One end of a tilt axis carries an encoder and a coolant union that need a shroud against dust, kept full of dry air. Design the wall of that shroud; a flat 3 mm end piece, made to your outline and welded on, will close it.

Measure from the tilt axis and from the housing's flat outer face. That face has a round top of 143.9 mm radius, straight sides and a flat bottom 152 mm below the axis; its lower corners are cut off, from 138 mm below the axis to 120 mm either side of it. The encoder's plate, 269.4 mm in diameter, stands 9 mm proud of it. Four posts reach out to 114 mm, their corners within 134 mm of the axis, and the end piece is screwed to them. The union ends at 112 mm. Cables and hoses come out of two 44 mm openings, 96 mm either side and 104 below the axis.

It carries only its own weight and a casual knock. One per machine, 12 a year.

The wall is a band of 2 mm DC01 sheet, 114 mm wide, so that the end piece meets the posts and clears the union by 2 mm.

The round top has an outside radius of 141 mm. That leaves 139 mm inside, over 4 mm clear of the encoder's plate and the posts, and keeps the edge on the housing's face. Below the axis the sides run straight down to a floor at −149 mm, which gives the cables and hoses from the two openings room to turn. A full circle would cut across them.

The blank is cut by laser, rolled over the top and folded at 45° four times, which makes two 22 mm bevels at the lower corners. The two ends meet in the middle of the floor with a 0.5 mm gap for the weld, where it is least seen. There are no screw holes in the band: it is welded to the end piece, which the posts carry. Their ends stand as far out from the housing's face as the band is wide, so nothing presses its free edge against the housing. A 3 mm bead of sealant therefore closes that joint. It is laid all round the outside when the cover is fitted, and is cut and renewed whenever the cover comes off. The housing's face stands out about 3 mm round the band to take it, and this sets the floor's height: at −153 mm the floor would hang 1 mm below that face, and the 1 mm of sheet that still lapped it would be no more than a casting can stray. Paint protects the steel.

The model, in CadQuery:

```python
"""Encoder cover."""

import cadquery as cq

COVER_R, COVER_FLOOR, COVER_CHAMFER, COVER_T = 141, -149, 22, 2  # some 3 inside the edge of the housing's face, which leaves room for the bead of sealant
ENCODER_COVER_L = 114

length = ENCODER_COVER_L

t = COVER_T
band = (
    cq.Workplane("XY")
    .moveTo(COVER_R, 0)
    .threePointArc((0, COVER_R), (-COVER_R, 0))
    .lineTo(-COVER_R, COVER_FLOOR + COVER_CHAMFER)
    .lineTo(-COVER_R + COVER_CHAMFER, COVER_FLOOR)
    .lineTo(COVER_R - COVER_CHAMFER, COVER_FLOOR)
    .lineTo(COVER_R, COVER_FLOOR + COVER_CHAMFER)
    .close()
    .extrude(length)
    # the four bends, with an inner radius of t
    .edges("|Z")
    .edges("not >Y")
    .fillet(2 * t)
    .faces("|Z")
    .shell(-t)
)

# the gap where the two ends of the sheet meet
gap = (
    cq.Workplane("XY")
    .center(0, COVER_FLOOR)
    .rect(2 * 0.25, 4 * t)
    .extrude(length)
)

result = band.cut(gap)
```
